Under a shear's table, a 45 mm square steel bar standing on its corner slides to and fro to set the strip width, and this piece guides its upper half. The bar's axis lies 65 mm below a flat pad with four M12 threads, 110 mm apart across the bar and 119 mm along it; a cap closes the guide from below on the same bolts. Fully out, bar and gauge plate overhang by 705 mm and tip with about 80 Nm, in dust and metal flakes.

A square bar on its corner centres itself in a 90 degree vee and cannot turn, so the guide is a block with one inverted vee. Cast iron slides well on steel. The shape is a plain prism, so it is milled from a solid block and no pattern has to be paid for.

The block is 65 mm high, which puts the bar's axis at its lower face, where the cap joins. It is 175 mm long: the tipping moment is shared over that length, so the bar's inner end presses up into the vee with about 80 / 0.175 = 460 N. At the outer end the cap carries that force and the sliding parts' weight of about 200 N, together 660 N. At 140 mm wide it leaves about 16 mm of iron between each bolt hole and the vee's mouth.

The flanks have 0.05 mm of play. A 10 mm wide relief at the top of the vee keeps the bar's corner from touching, gives the cutter a run-out and leaves dirt somewhere to go.

The part in CadQuery (millimetres):

```python
"""Gauge guide, the way up it is fitted: the pad is at z = 65.

The origin is on the bar's axis in the plane of the cut, 20 mm beyond the guide's outer end.
"""

import math
import cadquery as cq

GAUGE_SQ = 45
GUIDE_W = 140
GUIDE_H = 65
GUIDE_Y = (-195, -20)
GUIDE_PLAY = 0.05
GUIDE_BOLTS = [(x, y) for x in (-55, 55) for y in (-167, -48)]
GUIDE_VEE, VEE_RELIEF = (GAUGE_SQ / 2 + GUIDE_PLAY) * math.sqrt(2), 10


vee = (
    cq.Workplane("XZ")
    .polyline([
        (GUIDE_VEE, 0),
        (VEE_RELIEF / 2, GUIDE_VEE - VEE_RELIEF / 2),
        (VEE_RELIEF / 2, GUIDE_VEE + 1),
        (-VEE_RELIEF / 2, GUIDE_VEE + 1),
        (-VEE_RELIEF / 2, GUIDE_VEE - VEE_RELIEF / 2),
        (-GUIDE_VEE, 0),
    ])
    .close()
    .extrude(-GUIDE_Y[0])
)

guide = (
    cq.Workplane("XY", origin=(0, GUIDE_Y[0], 0))
    .box(GUIDE_W, GUIDE_Y[1] - GUIDE_Y[0], GUIDE_H, centered=(True, False, False))
    .cut(vee)
    .faces(">Z")
    .workplane(origin=(0, 0, GUIDE_H))
    .pushPoints(GUIDE_BOLTS)
    .hole(13.5)
)

result = guide
```
